A pool cleaner's track wheel ends in a toothed band. This part closes the band's outer side, carries the outer strip of the track and holds a snap-in hub cap.

Requirements, with heights from the wheel's outer face, where the part seats:
- Track surface: 103 mm diameter, reaching 13.5 mm out.
- Wheel hub: 14.6 mm diameter, standing 4.5 mm proud, with a bush's flange on its end, 14.8 mm in diameter and 1 mm thick; both must pass through.
- Three wheel bosses on a 27 mm radius take 4 x 12 mm thread-forming screws with 7.6 mm heads.
- Hub cap: skirt 96.5 mm in diameter, starting 2.4 mm up. Its four catches reach 97.9 mm diameter at 4.1 to 4.5 mm, with 45° backs, and must let go when pulled by hand.
- Load: the whole robot, 84 N, set down on one wheel.
- Chlorinated water and sun.
- 100,000 a year.

The part is a shallow cup: a floor for the screws and a wall for the track. I mould it in ABS, coloured with carbon black against the sun, with a 2.4 mm floor and a wall of about 3 mm.

The floor has a 15 mm hole, which clears the hub by 0.2 mm all round and so centres the rim, and three 4.5 mm holes for the screws. The bush's flange passes the 15 mm hole with 0.1 mm all round, so the hole can't be made tighter. The outside is 103 mm at the wheel and drafts in by 0.2 mm in radius towards the free edge, which is rounded by 1.5 mm.

Inside, the mouth is 97 mm, leaving 0.25 mm round the cap's skirt. At the floor four pockets, 8 mm wide and 90° apart, open to 98.1 mm for the catches. Their outer side slopes at about 45°, matching the catches' backs, so a pull cams them free. A groove all round would take the cap at any turn, and would be only 0.55 mm deep. Stripping it off a core would stretch a free ring by 0.55/48.5 = 1.1 %, which ABS stands. But the floor holds this wall 2.7 mm below the groove's lip. If the wall tilts to let the core out, its free edge, 11.1 mm above the floor, opens by 0.55 x 11.1/2.7 = 2.3 mm, or 4.7 %, and ABS yields at 2 to 3 %. So a full groove can't be stripped safely. Each pocket is instead open through the floor, between 94 and 98.1 mm diameter. Fixed cores from the wheel's side form them, without a collapsing core, and the cap is turned until its catches meet them. The catches are 6 mm wide, which leaves them about 1 mm at each side. The pockets take 4 x 8 = 32 mm out of the 305 mm along which the floor holds the wall, and the wall outside them is still 2.4 mm thick.

The model, in FreeCAD:

```python
"""Large rim."""

import math

import FreeCAD as App
import Part
from FreeCAD import Vector

WALL = 3  # the wall under the track
THIN = 2.4  # the floor
CLEAR = 4.5
LARGE_R = 51.5
RIM_W = 13.5
HUB_R = 7.5
RIM_SCREW_R, RIM_SCREWS = 27, 3
BARB = 0.45
CAP_CATCHES, CAP_CATCH_TURN, POCKET_W = 4, 45, 8  # each catch of the hub cap has its pocket

Z = Vector(0, 0, 1)


def turned(*corners):
    """A body of revolution about Z through corners (radius, z)."""
    points = [Vector(r, 0, z) for r, z in corners]
    face = Part.Face(Part.makePolygon(points + points[:1]))
    return face.revolve(Vector(0, 0, 0), Z, 360)


def rectangle(x, length, width, z):
    """A rectangular wire at height z, centred on (x, 0)."""
    points = [
        Vector(x - length / 2, -width / 2, z),
        Vector(x + length / 2, -width / 2, z),
        Vector(x + length / 2, width / 2, z),
        Vector(x - length / 2, width / 2, z),
    ]
    return Part.makePolygon(points + points[:1])


radius = LARGE_R

mouth = radius - WALL
pocket_r = mouth + BARB + 0.1

# open through the floor, so that fixed cores from the wheel's side form them
pockets = turned((mouth - 1.5, -1), (pocket_r + 0.1, -1), (pocket_r, THIN + 2.1), (mouth, THIN + 2.7), (mouth - 1.4, THIN + 2.7))
height = THIN + 5
inset = height * math.tan(math.radians(0.7))
core = Part.makeLoft([
    rectangle(mouth, 6, POCKET_W, -1),
    rectangle(mouth, 6 - 2 * inset, POCKET_W - 2 * inset, height - 1),
], True, True)
cores = [core.rotated(Vector(0, 0, 0), Z, CAP_CATCH_TURN + i * 360 / CAP_CATCHES) for i in range(CAP_CATCHES)]
pockets = [pockets.common(c) for c in cores]

ring = turned((HUB_R, 0), (radius, 0), (radius - 0.2, RIM_W), (mouth + 0.6, RIM_W), (mouth + 0.1, RIM_W - 1), (mouth, THIN), (HUB_R, THIN))
rim_edge = [
    e for e in ring.Edges
    if isinstance(e.Curve, Part.Circle)
    and abs(e.Curve.Center.z - RIM_W) < 0.01
    and abs(e.Curve.Radius - (radius - 0.2)) < 0.01
]
ring = ring.makeFillet(1.5, rim_edge)

hole = Part.makeCylinder(CLEAR / 2, THIN + 2, Vector(RIM_SCREW_R, 0, -1))
holes = [hole.rotated(Vector(0, 0, 0), Z, i * 360 / RIM_SCREWS) for i in range(RIM_SCREWS)]

result = ring.cut(holes + pockets)
Part.show(result)
```
